- Carries a rubber tyre on a robot car's driven wheel; a beginner pushes it on by hand, with less than 100 N.
- Datum: the wheel's mid-plane on its axis, z outward.
- Shaft: acetal, 5.4 with flats 3.7 apart over 8.2, tip at z = -9.2.
- Tyre: two beads, 23.3 inner radius when free, outer faces 21.8 apart. The sidewalls end at radius 25.75, 25 apart.
- Inboard, the gearbox face is at z = -18.4; a boss on it, 11.25 off the axis, reaches z = -16.1. Screw heads 23.2 off the axis reach z = -14.25.
- Outboard limit: z = 13.
- Loads: 4.2 N on the wheel, 0.08 N m when stalled.
- Indoor use, 20,000 a year.

Hand fitting decides the hub. The socket has 0.06 of play on the shaft, and its flats take the torque. Only four crush ribs, 0.4 wide and 3.3 long at the inner end, grip, by 0.1. A full-length press fit would be too hard to push on. I estimate 80 N, still to be tested. The socket's floor stops on the shaft's tip and leaves 1.2 between hub and gearbox.

The tyre sits in a bed of radius 23.8, which stretches the beads by 0.5. Flanges 1.6 thick rise to 25.7 and hold it sideways. This bed is an undercut, so the mould needs two slides.

ABS is stiff enough for so light a load. Five spokes with ribs 1.0 to 1.2 thick behind them join hub and barrel, and the barrel wall is 1.2 to 1.5. The rim is 25 wide, so its inner edge passes the screw heads with 1.75 to spare. A shallow bowl surrounds the hub cap.

The part in build123d (millimetres):

```python
"""Rim."""

from math import cos, degrees, radians, sin
from build123d import *

WIDTH = 150
ON_BASE = (Align.CENTER, Align.CENTER, Align.MIN)
TYRE_W = 26
RIM_R, RIM_W, FLANGE_T, BED_R, BARREL_R = 25.7, 25, 1.6, 23.8, 22.3
SPOKES, SPOKE_TIP_W, SPOKE_ROOT_R, SPOKE_BACK, SPOKE_FACE = 5, 5.6, 9.4, 8, 11.3
LEDGE_R, LEDGE_T, DIMPLE_R, RIB_T = 20.5, 1.3, 15, 1.2
BOWL_R, BOWL_FLOOR, CAP_R, HUB_R, HUB_END = 9, 7, 5, 4.3, -17.2
SOCKET_PLAY, SOCKET_GRIP, GRIP_L, GRIP_W = 0.06, 0.1, 3.3, 0.4  # only four crush ribs at the socket's inner end grip, so that a hand puts the wheel on
WHEEL_X = (WIDTH - TYRE_W) / 2
CASE_X = 34.3
SHAFT_D = 5.4
SHAFT_FLATS = 3.7
SHAFT_SPAN = 37
SOCKET_FLOOR = CASE_X + SHAFT_SPAN / 2 - WHEEL_X


def polar(r, angle):
    return (r * cos(radians(angle)), r * sin(radians(angle)))


def level(z):
    return Plane.XY.offset(z)


def two_flats(d, flats):
    """A circle cut to two flats across y."""
    with BuildSketch() as section:
        Circle(d / 2)
        Rectangle(d + 1, flats, mode=Mode.INTERSECT)
    return section.sketch


face, bead = RIM_W / 2, RIM_W / 2 - FLANGE_T
with BuildPart() as rim:
    with BuildSketch(Plane.XZ) as barrel:
        Polygon((LEDGE_R, SPOKE_BACK), (BARREL_R, SPOKE_BACK), (BARREL_R + 0.3, -face), (RIM_R, -face), (RIM_R, -bead - 0.05), (BED_R, -bead), (BED_R, bead),
                (RIM_R, bead + 0.05), (RIM_R, face), (BARREL_R + 1.3, face), (BARREL_R + 1.1, face - 0.6), (BARREL_R + 0.4, face - 0.6),
                (BARREL_R, SPOKE_BACK + LEDGE_T), (LEDGE_R + 0.1, SPOKE_BACK + LEDGE_T), align=None)
        fillet([v for v in barrel.vertices() if abs(v.Y) > face - 0.1 and (v.X > BED_R or v.Y < 0)], 0.8)
    revolve(axis=Axis.Z)
    with BuildSketch(level(SPOKE_BACK)) as star:
        tip = BARREL_R + 0.6
        half_tip = degrees(SPOKE_TIP_W / 2 / tip)
        Polygon(*(polar(r, 360 * k / SPOKES + turn) for k in range(SPOKES) for r, turn in ((tip, -half_tip), (tip, half_tip), (SPOKE_ROOT_R, 180 / SPOKES))), align=None)
        fillet([v for v in star.vertices() if Vector(v).length < DIMPLE_R], 2.8)
    extrude(amount=SPOKE_FACE - SPOKE_BACK, taper=3)
    with BuildSketch(Plane.XZ):  # the hub and the back of the bowl
        Polygon((0, HUB_END), (HUB_R, HUB_END), (HUB_R + 0.3, BOWL_FLOOR - 1.6), (BOWL_R, BOWL_FLOOR - 1.6), (BOWL_R + 0.9, SPOKE_BACK), (0, SPOKE_BACK), align=None)
    revolve(axis=Axis.Z)
    with BuildPart(mode=Mode.PRIVATE) as rib:
        for z, thickness in ((SPOKE_BACK, RIB_T), (0, RIB_T - 0.2)):
            with BuildSketch(level(z)), Locations((HUB_R - 0.5, 0)):
                Rectangle(BARREL_R + 0.6 - HUB_R + 0.5, thickness, align=(Align.MIN, Align.CENTER))
        loft()
    with PolarLocations(0, SPOKES):
        add(rib.part)
    with BuildSketch(Plane.XZ):  # the bowl round the hub cap
        Polygon((0, BOWL_FLOOR + 1.2), (CAP_R - 0.4, BOWL_FLOOR + 1.2), (CAP_R, BOWL_FLOOR), (BOWL_R - 1.2, BOWL_FLOOR), (BOWL_R, SPOKE_FACE), (0, SPOKE_FACE), align=None)
    revolve(axis=Axis.Z, mode=Mode.SUBTRACT)
    with Locations(level(BOWL_FLOOR)), PolarLocations(6.4, SPOKES, start_angle=180 / SPOKES):
        Cone(0.7, 0.6, 0.8, align=ON_BASE)
    with Locations(level(SPOKE_FACE)), PolarLocations(DIMPLE_R, SPOKES):
        Cone(0.6, 1, 1, mode=Mode.SUBTRACT)
    # The socket slips over the TT shaft, is driven by its flats, grips its end and stops on its tip
    extrude(level(HUB_END) * two_flats(SHAFT_D + SOCKET_PLAY, SHAFT_FLATS + SOCKET_PLAY), SOCKET_FLOOR - HUB_END, mode=Mode.SUBTRACT)
    with BuildSketch(level(SOCKET_FLOOR)):  # crush ribs
        for turn in (0, 90):
            Rectangle(SHAFT_D + 1, GRIP_W, rotation=turn)
        add(two_flats(SHAFT_D - SOCKET_GRIP, SHAFT_FLATS - SOCKET_GRIP), mode=Mode.SUBTRACT)
    extrude(amount=-GRIP_L)
    chamfer(rim.faces().sort_by(Axis.Z)[0].inner_wires()[0].edges(), 0.4)
    with Locations((0, 0, SOCKET_FLOOR)):
        Cone(1.5, 1.3, BOWL_FLOOR - 0.6 - SOCKET_FLOOR, align=ON_BASE, mode=Mode.SUBTRACT)

result = rim.part
```
